This part hangs at the end of a palletizing robot's forearm and carries the drive that turns the load. Sizes in mm, from its pivot axis and middle plane.

- Forearm end: 100 wide, Ø86, tilting from 62° down to 25° up. Its Ø25 pin carries a 25 × 52 × 15 bearing on each side, from 70 to 85 out; covers Ø92 close them, bearing 95 out, each with four M5 on Ø68.
- Levelling rod: its pin stands 142 ahead, 118 above. The collar bears 92 to the right, with a Ø28 shank 12 long and four M5 on Ø48. Pull 1 kN at rest.
- Turning axis: vertical, 125 ahead. Reducer from below, face 93 down: spigot Ø100, twelve M6 on Ø125. Motor from above, face 68 down: 80 square, 130 tall, pilot Ø70, four M5 on Ø90.
- Cable bracket on the left, on a flat 86 out: two M5, 28 apart, centred 125 ahead, 58 down.
- Zeroing gauge: one M4 in the front face, 210 ahead, 49 down, 21 to the left.
- Payload 25 kg. Every kilogram here loads the shoulder at 1.5 m.
- 400 a year.

Mass counts most at the arm's end, so the wrist is A356 aluminium. At 400 a year it is sand-cast, with one core for the whole inside.

It is an open bowl, 176 mm wide. Its floor is 25 mm thick between motor and reducer, which keeps both pilots on one axis. The right wall rises to the rod's pin, because that is where the pull comes in, and has a window to save weight. The left wall carries no rod. It is cut down to 40 mm below the pivot and climbs only to its ear, so the motor can be reached from the side. The rear is open for the tilting forearm.

The ears begin 53 mm from the middle, 3 mm clear of the forearm. Their Ø52 seats run right through, so that the bearings slide in from outside. Both seats are finished in one holding; out of line, they would tilt the bearings.

The part in build123d (millimetres):

```python
"""Wrist. From the pivot axis and the middle plane, X runs ahead, Y up and Z to the right, which is the near side."""

import math
from dataclasses import dataclass
from functools import cache
from build123d import *

WRIST_OUT = 125
FRONT_PIVOT = (142, 118)  # the levelling rod's pin, from the pivot axis: ahead, up
HERE, FLIP = Location(), Rot(180, 0, 0)
J4_AXIS = Pos(WRIST_OUT, 0) * Rot(-90, 0, 0)  # in the wrist, Z up
DRAFT = 1.5
SLOPE = math.tan(math.radians(DRAFT))
LEAD_IN = 0.5
SLIDE = 0.014  # comes off a sliding inner ring's journal (g6), and goes onto a sliding outer ring's seat (H7)
RING_CORD, RING_GROOVE = 2, (2.8, 1.6)  # O-rings: cord; groove width and depth
DRILL_POINT = 0.3  # of the diameter, 118 degrees
PITCH = {3: 0.5, 4: 0.7, 5: 0.8, 6: 1, 8: 1.25, 10: 1.5, 12: 1.75}
TAP_DRILL = {3: 2.5, 4: 3.3, 5: 4.2, 6: 5, 8: 6.8, 10: 8.5, 12: 10.2}


@dataclass(frozen=True)
class Holes:
    """Like holes. Each place lies on the face, with its Z pointing out of the metal."""

    places: list
    d: float
    depth: float
    kind: str = "through"  # or tapped, tapped through, reamed, flat
    counterbore: tuple = ()  # diameter, depth
    countersink: float = 0
    fine: float = 0  # the pitch, if it isn't coarse
    passage: float = 0  # how deep the drill goes, if it runs on into a room

    @property
    def pitch(self):
        return self.fine or PITCH.get(self.d, 1)

    @property
    def drill_d(self):
        if "tapped" in self.kind:
            return self.d - self.fine if self.fine else TAP_DRILL[self.d]
        return self.d - 0.2 if self.kind == "reamed" else self.d

    @property
    def drill_depth(self):
        return self.passage or self.depth + {"tapped": math.ceil(2 * self.pitch), "reamed": 2}.get(self.kind, 0)

    def section(self):
        r, core = self.d / 2, self.drill_d / 2
        mouth = [(r, 0)]
        if self.counterbore:
            mouth = [(self.counterbore[0] / 2, 0), (self.counterbore[0] / 2, -self.counterbore[1]), (r, -self.counterbore[1])]
        if self.countersink:
            mouth = [(self.countersink / 2, 0), (r, r - self.countersink / 2)]
        floor = [(0, -self.depth)]
        if self.kind in ("tapped", "reamed"):
            floor = [(core, -self.depth), (core, -self.drill_depth), (0, -self.drill_depth - DRILL_POINT * self.drill_d)]
        return [(0, 1), (mouth[0][0], 1), *mouth[1 - bool(self.countersink):], (r, -self.depth), *floor]


@dataclass(frozen=True)
class Seat:
    """Bored steps (diameter, depth from the face), the widest first, each with a lead-in."""

    places: list
    steps: list

    def section(self):
        corners, top = [(0, 1), (self.steps[0][0] / 2 + LEAD_IN, 1)], 0
        for d, depth in self.steps:
            corners += [(d / 2 + LEAD_IN, -top), (d / 2, -top - LEAD_IN), (d / 2, -depth)]
            top = depth
        return [*corners, (0, -top)]


@dataclass(frozen=True)
class Groove:
    """For an O-ring of this bore, round each place. The ring is stuck in with grease."""

    places: list
    bore: float

    @property
    def radii(self):
        return [(self.bore + RING_CORD + way * RING_GROOVE[0]) / 2 for way in (-1, 1)]

    def section(self):
        inner, outer = self.radii
        return [(inner, 1), (outer, 1), (outer, -RING_GROOVE[1]), (inner, -RING_GROOVE[1])]


def polar(radius, angle, centre=(0, 0)):
    return centre[0] + radius * math.cos(math.radians(angle)), centre[1] + radius * math.sin(math.radians(angle))


def circle_of(count, diameter, start=0, centre=(0, 0)):
    return [polar(diameter / 2, start + 360 * k / count, centre) for k in range(count)]


def corners_of(width, height, centre=(0, 0)):
    return [(centre[0] + u * width / 2, centre[1] + v * height / 2) for u, v in ((1, 1), (-1, 1), (-1, -1), (1, -1))]


def on_top(z, points=((0, 0),), frame=HERE):
    return [frame * Pos(x, y, z) for x, y in points]


def underneath(z, points=((0, 0),), frame=HERE):
    return [frame * Pos(x, y, z) * FLIP for x, y in points]


def outline(corners, plane=Plane.XY):
    """A face through corners (x, y) or (x, y, radius)."""
    points, stops = [Vector(*c[:2]) for c in corners], []
    for k, corner in enumerate(corners):
        here, radius = points[k], corner[2] if len(corner) > 2 else 0
        back, on = (points[k - 1] - here).normalized(), (points[(k + 1) % len(points)] - here).normalized()
        half = math.radians(back.get_angle(on)) / 2
        reach = radius / math.tan(half) if radius else 0
        crown = here + (back + on).normalized() * (radius / math.sin(half) - radius) if radius else None
        stops.append((here + back * reach, crown, here + on * reach))
    edges = []
    for (start, crown, end), following in zip(stops, stops[1:] + stops[:1]):
        edges += [Edge.make_three_point_arc(start, crown, end)] if crown else []
        edges.append(Edge.make_line(end, following[0]))
    return Face(Wire(edges)).moved(plane.location)


def turned(corners, angle=360):
    """A solid of revolution about Z through corners (r, z) or (r, z, radius)."""
    return Solid.revolve(outline(corners, Plane.XZ), angle, Axis.Z)


def barrel(radius, z0, z1, parting, round0=0, round1=0, at=(0, 0)):
    """A round boss along Z that has its draft from the parting, where its radius holds."""
    side = [(radius - SLOPE * abs(z - parting), z, r) for z, r in ((z0, round0), (z1, round1))]
    return Pos(*at) * turned([(0, z0), side[0], *[(radius, parting)] * (z0 < parting < z1), side[1], (0, z1)])


def inset(corners, amount):
    """An outline moved inward, with its radii following."""
    way, points, out = math.copysign(1, area(corners)), [Vector(*c[:2]) for c in corners], []
    for k, here in enumerate(points):
        into, on = (here - points[k - 1]).normalized(), (points[(k + 1) % len(points)] - here).normalized()
        moved = here + Vector(0, 0, way).cross(into + on) * (amount / (1 + into.dot(on)))
        out.append((moved.X, moved.Y, *(max(r - amount * way * math.copysign(1, into.cross(on).Z), 1) for r in corners[k][2:])))
    return out


def tapered(corners, z0, z1, edge=0, draft=DRAFT):
    """An outline drawn from z0 to z1, narrowing by the draft, with its far edge rounded."""
    narrow = inset(corners, abs(z1 - z0) * math.tan(math.radians(draft)))
    with BuildPart() as part:
        loft([outline(corners, Plane.XY.offset(z0)), outline(narrow, Plane.XY.offset(z1))], ruled=True)
        if edge:
            fillet(part.edges().group_by(Axis.Z)[-1 if z1 > z0 else 0], edge)
    return part.part.solid()


def drafted(corners, z0, z1, parting, edge=0):
    """An outline with its draft to both sides of the parting."""
    return tapered(corners, parting, z0, edge).fuse(tapered(corners, parting, z1, edge))


def area(corners):
    return sum(a[0] * b[1] - a[1] * b[0] for a, b in zip(corners, corners[1:] + corners[:1])) / 2


def machine(*features):
    """Cuts seats and holes into the piece that is being built."""
    add([place * cutter for feature in features for cutter in [turned(feature.section())] for place in feature.places], mode=Mode.SUBTRACT)


def cut_above(place, corners, height=12):
    """Mills a flat: takes away what stands above a place, within an outline."""
    extrude(place * outline(corners), height, dir=Plane(place).z_dir, mode=Mode.SUBTRACT)


@dataclass(frozen=True)
class Motor:
    frame: float
    pilot: float
    bolt_circle: float
    screw: int
    flange: float
    ends: tuple  # of stator, brake and encoder, behind the flange face
    cap: float
    shaft: float
    shaft_length: float
    shoulder: float
    key: float
    plugs: tuple  # power and encoder: behind the face, diameter, reach from the axis


SMALL_MOTOR = Motor(80, 70, 90, 5, 8, (82, 108, 130), 56, 19, 35, 3, 6, ((62, 16, 60), (119, 13, 52)))
J4_MOTOR_RING = 74
J4_CASE_RING = 106
WRIST_HALF, WRIST_INSIDE, WRIST_FRONT, WRIST_BOTTOM, WRIST_FLOOR, WRIST_RIM = 88, 68, 210, -88, -70, -40
EAR_R, EAR_INSIDE, EAR_FACE, WRIST_BOSS_FACE = 48, 53, 95, 92
WRIST_SIDE = [(-32, -28, 10), (42, WRIST_BOTTOM, 10), (WRIST_FRONT, WRIST_BOTTOM, 5), (WRIST_FRONT, -12, 120), (168, 158, 33), (112, 141, 20), (66, 58, 150), (-24, 34, 12)]
WRIST_WINDOW = [(62, -37, 7), (151, -37, 10), (151, 84, 15), (62, 10, 12)]
WRIST_CHEEK = [(0, -20, 8), (46, -60, 8), (100, -60, 4), (100, WRIST_RIM - 6, 4), (68, WRIST_RIM + 4, 30), (26, 34, 8)]  # the far wall's rise to its ear
WRIST_SWEEP = [(-110, WRIST_RIM), (24, WRIST_RIM, 60), (60, 60, 200), (66, 180), (-110, 180)]  # the front wall's top edge: across, up
J4_SEAT, J4_MOTOR_Z, J4_BOSS_D = -93, -68, 142
J4_SPIGOT = (100, 5)
J4_CASE_SCREWS = circle_of(12, 125, 15)
WRIST_CAP_SCREWS, WRIST_ROD_PIN_SCREWS = circle_of(4, 68), circle_of(4, 48, 45)
PIN_SHANK = 28
WRIST_BRACKET = Pos(WRIST_OUT, -58, -WRIST_HALF + 2) * FLIP
WRIST_BRACKET_SCREWS = [(-14, 0), (14, 0)]
BIG_BEARING = (25, 52, 15)
EAR_BORES = Seat(on_top(EAR_FACE) + underneath(-EAR_FACE), [(BIG_BEARING[1] + SLIDE, EAR_FACE - EAR_INSIDE)])  # finished in line
EAR_TAPS = Holes(on_top(EAR_FACE, WRIST_CAP_SCREWS) + underneath(-EAR_FACE, WRIST_CAP_SCREWS), 5, 12, "tapped")
WRIST_PIN_SEAT = Seat(on_top(WRIST_BOSS_FACE, [FRONT_PIVOT]), [(PIN_SHANK, 13)])
WRIST_PIN_TAPS = Holes(on_top(WRIST_BOSS_FACE, WRIST_ROD_PIN_SCREWS, Pos(*FRONT_PIVOT)), 5, 12, "tapped")
J4_SEATS = Seat(underneath(J4_SEAT, frame=J4_AXIS), [(J4_SPIGOT[0], J4_SPIGOT[1] + 1), (SMALL_MOTOR.pilot, J4_MOTOR_Z - J4_SEAT)])
J4_CASE_TAPS = Holes(underneath(J4_SEAT, J4_CASE_SCREWS, J4_AXIS), 6, 15, "tapped")
J4_MOTOR_TAPS = Holes(on_top(J4_MOTOR_Z, circle_of(4, SMALL_MOTOR.bolt_circle, 45), J4_AXIS), 5, 11, "tapped")
WRIST_BRACKET_TAPS = Holes(on_top(0, WRIST_BRACKET_SCREWS, WRIST_BRACKET), 5, 11, "tapped")
J4_MOTOR_GROOVE, J4_CASE_GROOVE = Groove(on_top(J4_MOTOR_Z, frame=J4_AXIS), J4_MOTOR_RING), Groove(J4_SEATS.places, J4_CASE_RING)
WRIST_GAUGE_TAP = Holes([Pos(WRIST_FRONT, -49, -21) * Rot(0, 90, 0)], 4, 8, "tapped")  # for the zeroing gauge
EYE_R = 32.5


def rounded_box(width, height, radius, centre=(0, 0)):
    return [(x, y, radius) for x, y in corners_of(width, height, centre)]


def creases(part):
    """The edges at which faces meet at an angle."""
    sides = {}
    for face in part.faces():
        for edge in face.edges():
            sides.setdefault(edge, []).append(face.normal_at(edge @ 0.5))
    return [edge for edge, normals in sides.items() if normals[0].get_angle(normals[-1]) > 20]


WRIST_PLAN = Plane((0, 0, 0), x_dir=(1, 0, 0), z_dir=(0, -1, 0))  # X forward, Y to the near side, Z down


@cache
def wrist_skin(stock=0):
    plan = [(-80, -WRIST_HALF), (WRIST_FRONT + 1, -WRIST_HALF, 52), (WRIST_FRONT + 1, 56, 24), (166, WRIST_HALF, 24), (-80, WRIST_HALF)]
    bowl = [(62, -WRIST_INSIDE, 8), (WRIST_FRONT - 15, -WRIST_INSIDE, 34), (WRIST_FRONT - 15, 44, 14), (160, WRIST_INSIDE, 14), (62, WRIST_INSIDE, 8)]
    with BuildPart() as skin:
        add(drafted(WRIST_SIDE, -WRIST_HALF - 4, WRIST_HALF + 4, 0))
        extrude(outline(plan, WRIST_PLAN), 200, both=True, mode=Mode.INTERSECT)
        extrude(outline([(y, z, *r) for z, y, *r in WRIST_SWEEP], Plane.YZ), 260, both=True, mode=Mode.SUBTRACT)
        fillet(creases(skin.part), 3)
        add(tapered(WRIST_CHEEK, -WRIST_INSIDE, 0.5 - WRIST_HALF, 2))
        with BuildPart(mode=Mode.SUBTRACT):
            extrude(outline(bowl, WRIST_PLAN.offset(-WRIST_FLOOR)), 260, dir=(0, 1, 0))
            extrude(outline([(0, -80), (WRIST_FRONT - 14, -80), (WRIST_FRONT - 14, -14, 100), (150, 170), (0, 170)]), 100, both=True, mode=Mode.INTERSECT)
        extrude(outline([(-80, -110), (50, -110), (50, WRIST_RIM - 4, 6), (90, WRIST_RIM - 4), (90, 170), (-80, 170)]), WRIST_INSIDE, both=True, mode=Mode.SUBTRACT)
        add(tapered(WRIST_WINDOW, WRIST_HALF + 1, WRIST_INSIDE - 8, draft=4), mode=Mode.SUBTRACT)
        fillet([edge for edge in skin.edges(Select.NEW) if abs(edge.center().Z - WRIST_HALF) < 0.01], 3)
        ear = barrel(EAR_R + 1, EAR_INSIDE, EAR_FACE + stock, 0, 2)
        add([ear, FLIP * ear, barrel(EYE_R + 2.5, WRIST_INSIDE - 4, WRIST_BOSS_FACE + stock, 0, 2, at=FRONT_PIVOT)])
        add(J4_AXIS * turned([(0, J4_SEAT - stock), (J4_BOSS_D / 2, J4_SEAT - stock), (J4_BOSS_D / 2, WRIST_BOTTOM + 6), (0, WRIST_BOTTOM + 6)]))
        add(J4_AXIS * tapered(rounded_box(88, 88, 8), WRIST_FLOOR - 2, J4_MOTOR_Z + stock))
    return skin.part


WRIST_BRACKET_FLAT = corners_of(54, 80, (0, 0))

with BuildPart() as wrist:
    add(wrist_skin())
    cut_above(WRIST_BRACKET, WRIST_BRACKET_FLAT, 3)
    machine(EAR_BORES, WRIST_PIN_SEAT, J4_SEATS, EAR_TAPS, WRIST_PIN_TAPS, J4_CASE_TAPS, J4_MOTOR_TAPS, WRIST_BRACKET_TAPS)
    machine(J4_MOTOR_GROOVE, J4_CASE_GROOVE, WRIST_GAUGE_TAP)

result = wrist.part
```
